- Carries the holding brake of a robot's vertical axis under an aluminium arm, and closes the opening it came through.
- Datum: the screw axis, and the arm's flat underside as height 0.
- Brake: Ø56, 0.4 kg, 2.4 N m. Its lower face is at +3, with three M3 on Ø48, the first pointing rearward.
- Opening: Ø56, with a cable notch 10 wide that reaches 40 mm from the axis, 30° off the rear. The arm's floor is 14 thick and can be recessed.
- A fixed ring with a flat face stands 29 mm ahead of the axis.
- A Ø8 sensor passes through 31.5 ahead and 32.5 to one side.
- A turning disc runs 4 mm below the underside. Its rim comes within 17 mm of the axis from ahead, and it is unscrewed before the brake is taken out.
- The brake must come out from below.
- 300 a year.

Only 4 mm separates the underside from a turning disc, so nothing should stand proud. The plate fills the 3 mm between underside and brake, and lies flush in a recess. All seven screws are countersunk: three M3 for the brake, four M4 for the arm.

The load is small. 2.4 N m on the brake's 24 mm screw radius is 100 N, shared by three screws. Flat S235 is enough, laser-cut, countersunk in a jig and zinc-plated.

The outline follows the neighbours. The front edge stops at 28.5, half a millimetre short of the fixed ring's flat. A square front corner would cut into the sensor, so the front corners have R22, which leaves about 2 mm. The rear edge at 40 covers the cable notch. At 84 mm wide, the plate has room for the M4 screws at ±35, outside the opening.

The part in build123d (millimetres):

```python
"""Brake plate. It lies flush in the frame's underside and carries the brake"""

import math
from build123d import *

def sin(angle):
    return math.sin(math.radians(angle))


def cos(angle):
    return math.cos(math.radians(angle))


def polar(radius, angle, x=0):
    return x + radius * cos(angle), radius * sin(angle)


def bolt_circle(diameter, count, start=0, x=0):
    return [polar(diameter / 2, start + 360 * k / count, x) for k in range(count)]


def both_sides(xs, y):
    return [(x, side * y) for x in xs for side in (-1, 1)]


CLEARANCE = {3: 3.4, 4: 4.5, 5: 5.5, 6: 6.6, 8: 9}
SUNK_HEAD = {3: (6.72, 2), 4: (8.96, 2.5), 5: (11.2, 3)}  # ISO 10642: head, key
BRAKE_BOLTS = bolt_circle(48, 3)
BRAKE_PLATE_T, BRAKE_PLATE, BRAKE_PLATE_SCREWS = 3, (-28.5, 40, 42, 22, 6), both_sides((-10, 26), 35)  # front, back, half width, front and rear corners


def turned(profile):
    """A solid of revolution from its half section, as (radius, z)."""
    with BuildPart() as solid:
        with BuildSketch(Plane.XZ):
            with BuildLine():
                Polyline(*profile, close=True)
            make_face()
        revolve(axis=Axis.Z)
    return solid.part


def under(points, z):
    return Locations(*[Pos(x, y, z) * Rot(180, 0, 0) for x, y in points])


def countersunk(d, depth, above=0):
    r, head = CLEARANCE[d] / 2, SUNK_HEAD[d][0] / 2
    add(turned([(0, above), (head + above, above), (r, r - head), (r, -depth), (0, -depth)]), mode=Mode.SUBTRACT)


def brake_plate_plan(play=0):
    front, back, half, *corners = BRAKE_PLATE
    with BuildSketch() as plan:
        with Locations(((front + back) / 2, 0)):
            Rectangle(back - front + 2 * play, 2 * (half + play))
        for end, corner in zip((0, -1), corners):
            fillet(plan.vertices().group_by(Axis.X)[end], corner + play)
    return plan.sketch


with BuildPart() as plate:
    extrude(brake_plate_plan(), BRAKE_PLATE_T)
    with under(BRAKE_PLATE_SCREWS, 0):
        countersunk(4, BRAKE_PLATE_T)
    with under(BRAKE_BOLTS, 0):
        countersunk(3, BRAKE_PLATE_T)

result = plate.part
```
